This link carries the finger's push in a pipette's tip ejector. Measure x up the pipette from the head's lower face, and y outward from its axis.

At rest the upper pin is at x 166.5, y 26.5 and the lower one at 107.6, 9.9. The lower pin slides 6 mm straight down while the upper one swings to 162.3, 17.6. Both are 2 x 6 mm dowels. They turn freely in eyes 2.4 mm thick: the finger lever's, of radius 2.8 mm, and the slider's, of 2.1 mm.

The slider leaves 2.3 mm below its pin, the lever 3 mm round the other. The handle's face is at y 12, rising to 14.4 past x 151, with a 6.4 mm slot up to x 115.5.

With 30 N on the lever at the end stop, the link is pressed with 30 x 16.7 / 6.0 = 84 N. Expect ethanol wipes. 5,000 a year.

The link must grip two pins, straddle two eyes and stay clear of the handle as it folds down. I mould it in acetal, which stands ethanol.

A straight bar would not fit. With the slider down, its centreline would pass the slot's end at y 11.7, inside the handle's face at 12. So the bar runs higher and bends down to the lower pin, which leaves about 1.8 mm there.

Each end is a fork with a 2.7 mm gap, 0.15 mm a side round the eye. The cheeks are 1.65 mm thick, and the pin bears on them with 84 / (2 x 2 x 1.65) = 13 MPa. Their holes are reamed to 1.98 mm, so the pins stay in the link. Both forks open toward the handle, and one slide in the tool forms them.

The lower end has a radius of 2.1 mm, 0.2 mm clear of the slider. The bar is 6 mm thick, which would sink as it cools, so a panel 1.6 mm deep in each side leaves a 2.8 mm web.

The model, in build123d:

```python
"""Long link."""

from build123d import *

CUT = Mode.SUBTRACT
KNEE = (166.5, 26.5)
FOOT = (107.6, 9.9)
LINK_Z = 3
FORK_Z = 1.35
KNEE_R = 2.8
FOOT_R = 2.1
PIN_TIGHT = 1.98


def block(x0, x1, y0, y1, z0, z1):
    return Solid.make_box(x1 - x0, y1 - y0, z1 - z0, Plane((x0, y0, z0)))


def knee_fork():
    return block(KNEE[0] - KNEE_R - 0.2, KNEE[0] + 5, -20, 32, -FORK_Z, FORK_Z)


def foot_fork():
    return block(FOOT[0] - 5, FOOT[0] + 5, -20, FOOT[1] + FOOT_R + 0.5, -FORK_Z, FORK_Z)


hole_d = PIN_TIGHT

rise = Vector(0, KNEE_R).rotate(Axis.Z, 9.3)
over, under = Vector(KNEE) + rise, Vector(KNEE) - rise
toe, heel = (FOOT[0] - FOOT_R, FOOT[1]), (FOOT[0] + FOOT_R, FOOT[1])
with BuildPart() as p:
    with BuildSketch():
        with BuildLine():
            TangentArc((117, 21.2), toe, tangent=Vector(117, 21.2) - over)
            Line((117, 21.2), over)
            ThreePointArc(over, (KNEE[0] + KNEE_R, KNEE[1]), under)
            Line(under, (117, 15.2))
            TangentArc((117, 15.2), heel, tangent=Vector(117, 15.2) - under)
            ThreePointArc(heel, (FOOT[0], FOOT[1] - FOOT_R), toe)
        make_face()
    extrude(amount=LINK_Z, dir=(0, 0, 1))
    fillet(p.edges().group_by(Axis.Z)[-1], 0.4)
    with BuildSketch(Plane.XY.offset(LINK_Z)):  # the sunk panel in each side
        with BuildLine():
            Polyline((117, 20), (162.3, 27.4), (162.7, 24.3), (117, 16.5))
            RadiusArc((117, 16.5), (109.6, 13.4), -14)
            RadiusArc((109.6, 13.4), (108.6, 14.3), 0.7)
            RadiusArc((108.6, 14.3), (117, 20), 12)
        make_face()
    extrude(amount=1.6, dir=(0, 0, -1), mode=CUT)
    mirror(about=Plane.XY)
    add([knee_fork(), foot_fork()], mode=CUT)
    with Locations(KNEE, FOOT):
        Hole(hole_d / 2)

result = p.part
```
